Piston rod for one side of a twin-rod air cylinder. No sensor works on this side, so the rod may be magnetic. Distances are from its front end.

- Front: seats in a slot 10 wide and 1.0 deep in a steel plate, which must keep it from turning. An M6 screw reaches 9.5 into it.
- 13 to 57: slides through a lip seal, a wiper and a 12.00 bore in aluminium, which is still to be anodised.
- 57 to 59: a rubber ring, 11.7 inside, grips it.
- 59 to 65: a spacer with an 8.1 bore, pushing forward.
- 65 to 81: a piston with an 8.00 bore, opened at the rear by a 60 degree countersink 2 deep. The joint must be airtight and permanent.

Loads at proof pressure: 736 N pushing, 567 N pulling. Chips and dust settle on the rod. Yearly need: 5,000.

C45 is turned, ground and hard chromed where it slides, because chips would score a soft surface. It is ground to 11.92; the 0.08 leaves room for chrome, anodising and grease. A small chamfer leads it into the seal, but the two flats at the front cut that chamfer away on both sides and end in sharp edges, which could nick the lip. At assembly a fitting cone in the M6 thread must lead the flats through the seal.

Two flats, 9.9 apart and 1.1 long, drop into the plate's slot. They are 0.1 longer than the slot is deep, so the end face seats on the slot's floor. The M6 thread is 12 deep in a 15 mm drilling.

At 59 the rod steps down to a 7.96 spigot. The shoulder takes the push. Sealant fills the 0.04 in the piston's bore, and the end is riveted into the countersink, spreading to 10.3, to take the pull. The spigot carries 567 N on 49.8 mm², or 11 MPa. Thread and spigot are masked during plating.

CAD program (CadQuery, mm):

```python
"""Steel rod, drawn as riveted.

It is turned with a plain 7.96 spigot about 22.7 long, which passes through spacer and piston; riveting shortens it to the 22 drawn here.
"""

import math
import cadquery as cq

STROKE = 20
TRAVEL = STROKE + 0.5  # the stroke is sold as 20 +1/0, and the stop screw can only shorten it
LEAD_IN = 30  # slope of the lead-ins
CLIP_EDGE = 1.8
PLATE_GAP = 9
RECESS_W, RECESS_DEPTH = 10, 1
ROD_NOMINAL = 12
ROD_D = ROD_NOMINAL - 0.08  # room for chrome, anodising and grease
FLATS_AF, FLATS_L = RECESS_W - 0.1, RECESS_DEPTH + 0.1
ROD_CHAMFER = 0.3  # leads the rod into its seal, and its flats into the plate's recess
M6 = 6
M6_CORE = 5
ROD_THREAD, ROD_DRILL = 12, 15
SPIGOT_NOMINAL = 8
SPIGOT_D = SPIGOT_NOMINAL - 0.04  # anaerobic sealant fills the gap to the piston and makes it air-tight
RIVET_DEPTH = 2  # the spigot's end is riveted into a 60 degree countersink
FRONT_COVER_L = 23.5
HOLDER_L = 6
PISTON_L = 16
FRONT_BUMPER_T = 2
CLIP_T = 1.2
ROD_X = -PLATE_GAP - RECESS_DEPTH
FRONT_COVER_X = CLIP_EDGE + CLIP_T
FRONT_BUMPER_X = FRONT_COVER_X + FRONT_COVER_L + TRAVEL
HOLDER_X = FRONT_BUMPER_X + FRONT_BUMPER_T
PISTON_X = HOLDER_X + HOLDER_L
ROD_SHOULDER = HOLDER_X - ROD_X
ROD_L = PISTON_X + PISTON_L - ROD_X
SLOPE = math.tan(math.radians(LEAD_IN))
RIVET_D = SPIGOT_NOMINAL + 2 * RIVET_DEPTH * SLOPE


def point_length(d, angle=140):
    return d / 2 / math.tan(math.radians(angle / 2))


tail = [(SPIGOT_D / 2, ROD_L - (RIVET_D - SPIGOT_D) / 2 / SLOPE), (RIVET_D / 2, ROD_L), (0, ROD_L)]

r, flat = ROD_D / 2, FLATS_AF / 2

rod = (
    cq.Workplane("XZ")
    .polyline([(0, 0), (r - ROD_CHAMFER * SLOPE, 0), (r, ROD_CHAMFER), (r, ROD_SHOULDER), (SPIGOT_D / 2, ROD_SHOULDER), *tail])
    .close()
    .revolve(360, (0, 0), (0, 1))
)

# A blind threaded hole that ends in the drill's point.
hole = (
    cq.Workplane("XZ")
    .polyline([
        (0, 0),
        (M6 / 2, 0),
        (M6 / 2, ROD_THREAD),
        (M6_CORE / 2, ROD_THREAD),
        (M6_CORE / 2, ROD_DRILL),
        (0, ROD_DRILL + point_length(M6_CORE)),
    ])
    .close()
    .revolve(360, (0, 0), (0, 1))
)

flat_cut = (
    cq.Workplane("XZ")
    .polyline([(flat - ROD_CHAMFER, 0), (ROD_D, 0), (ROD_D, FLATS_L), (flat, FLATS_L), (flat, ROD_CHAMFER)])
    .close()
    .extrude(r, both=True)
)

result = rod.cut(hole).cut(flat_cut).cut(flat_cut.mirror("YZ"))
```
